Two of these stand upright in the nose of a racing quadcopter, one on each side of its 19 mm wide camera. They hold it at the chosen tilt and shield the lens from the side.

Take y forward from the aircraft's centre and heights from the deck. The camera pivots at y 61, height 12.5. It has M2 side threads there and 5 mm above, when level. It must tilt from level to 45° up and stop at both ends. Its lens reaches 26.4 mm from the pivot.

The deck is 2.5 mm thick, with slots 2.1 x 4.37 mm at y 61.3 and 74. The roof's underside is at 25 mm; it is 2 mm thick, with one slot 2.1 x 4.5 mm at y 61.3. Outside each plate a standoff, 5 mm across flats, carries the roof at y 65; the key to the camera's screws must pass behind it. The camera weighs 8 g and sees 8 g, so crashes matter more than flight. 4,000 a year, outdoors.

Everything here lies in one plane, so the plate is routed from 2 mm 6061-T6 in a single set-up, which holds the feet to size. It is tumbled and anodised. Flight load is only 0.6 N, and the ordinary grade is enough for that; crash strength is to be tested.

Two feet 4.4 mm long press into the deck's slots by 0.03 mm, and one tab slips into the roof. The shoulder stops at 24.85 mm, so the roof rests on its own supports. Round notches beside each tab let the cutter through and the shoulders sit flat.

A 2.2 mm hole takes the pivot screw. Above it, an arc slot of 5 mm radius takes the clamping screw, and its ends stop the tilt at 0 and 45°.

The nose follows a 27.5 mm radius, just outside the lens's sweep, but is cut off at y 88, 27 mm ahead of the pivot. That still leads a level lens by 0.6 mm. With an edge only 24.4 mm ahead, a level lens would lead by 2 mm and stay ahead up to about 35° of tilt, so over most of the range the glass would not be shielded from the side. The slope below starts at y 82.6, to cover the lens's lower rim as well. A window saves mass.

The part in build123d (millimetres):

```python
"""Camera side plate. Lies in its own x (forward) and y (up from the deck). The arc slot ends the camera's tilt; it lies above the pivot, where a key passes the standoff."""

import math
from build123d import *

M2_CLEAR = 2.2
BUTTON_H = 1.65
BOTTOM_T, ARM_T, MIDDLE_T, TOP_T = 2, 5, 2.5, 2
POST_H = 25
BOTTOM_Z = BUTTON_H  # the aircraft stands on the heads of its lowest screws
ARM_Z = BOTTOM_Z + BOTTOM_T
MIDDLE_Z = ARM_Z + ARM_T
DECK_Z = MIDDLE_Z + MIDDLE_T
TAB_Y = 61.3
FOOT_TAB_Y = 74
TAB_L = 4.4
CAMERA_Y = 61
CAMERA_Z = DECK_Z + POST_H / 2
CAMERA_RANGE = (0, 45)
CAMERA_LOCK_R = 5
SIDE_T = 2
SIDE_H, SIDE_NOTCH, GUARD_R = POST_H - 0.15, 1.1, 27.5  # above its straight front edge, the nose follows the lens's sweep
SIDE_OUTLINE = [(54, 0, 1.5), (82.6, 0, 2), (88, 8, 4), (88, 40, 0), (74.5, 40, 0), (74.5, SIDE_H, SIDE_NOTCH), (54, SIDE_H, 1.5)]  # y, height over the deck, radius; the front edge leads a level lens
SIDE_WINDOW = [(70, 4.5, 1.5), (77.5, 4.5, 1.5), (81.4, 9.5, 1.5), (81.4, 20.5, 1.5), (70, 20.5, 1.5)]


def rounded(corners):
    """A polygon of (x, y, corner radius)."""
    turning = sum(a[0] * b[1] - b[0] * a[1] for a, b in zip(corners, corners[1:] + corners[:1]))
    with BuildSketch() as outline:
        Polygon(*[p[:2] for p in (corners if turning > 0 else corners[::-1])], align=None)
        for x, y, radius in corners:
            if radius:
                fillet(outline.vertices().sort_by_distance((x, y, 0))[0], radius)
    return outline.sketch


pivot = (CAMERA_Y, CAMERA_Z - DECK_Z)
play = math.degrees((M2_CLEAR - 2) / 2 / CAMERA_LOCK_R)
with BuildPart() as plate:
    with BuildSketch() as outline:
        add(rounded(SIDE_OUTLINE))
        with Locations(pivot):
            Circle(GUARD_R, mode=Mode.INTERSECT)
        fillet(outline.vertices().sort_by(Axis.Y)[-1], 1)
        fillet(outline.vertices().group_by(Axis.X)[-1].sort_by(Axis.Y)[-1], 6)
        for y, shoulder, height in ((TAB_Y, SIDE_H, TOP_T), (TAB_Y, 0, MIDDLE_T), (FOOT_TAB_Y, 0, MIDDLE_T)):
            with Locations((y, shoulder)):
                RectangleRounded(TAB_L, 2 * height, 0.5)
                with GridLocations(TAB_L + 2 * SIDE_NOTCH, 0, 2, 1):  # room for the cutter beside each tab
                    Circle(SIDE_NOTCH, mode=Mode.SUBTRACT)
        add(rounded(SIDE_WINDOW), mode=Mode.SUBTRACT)
        with Locations(pivot):
            Circle(M2_CLEAR / 2, mode=Mode.SUBTRACT)
        with BuildLine(mode=Mode.PRIVATE) as swing:
            CenterArc(pivot, CAMERA_LOCK_R, CAMERA_RANGE[0] + 90 + play, CAMERA_RANGE[1] - CAMERA_RANGE[0] - 2 * play)
        SlotArc(swing.edge(), M2_CLEAR, mode=Mode.SUBTRACT)
    extrude(amount=SIDE_T)

result = plate.part
```
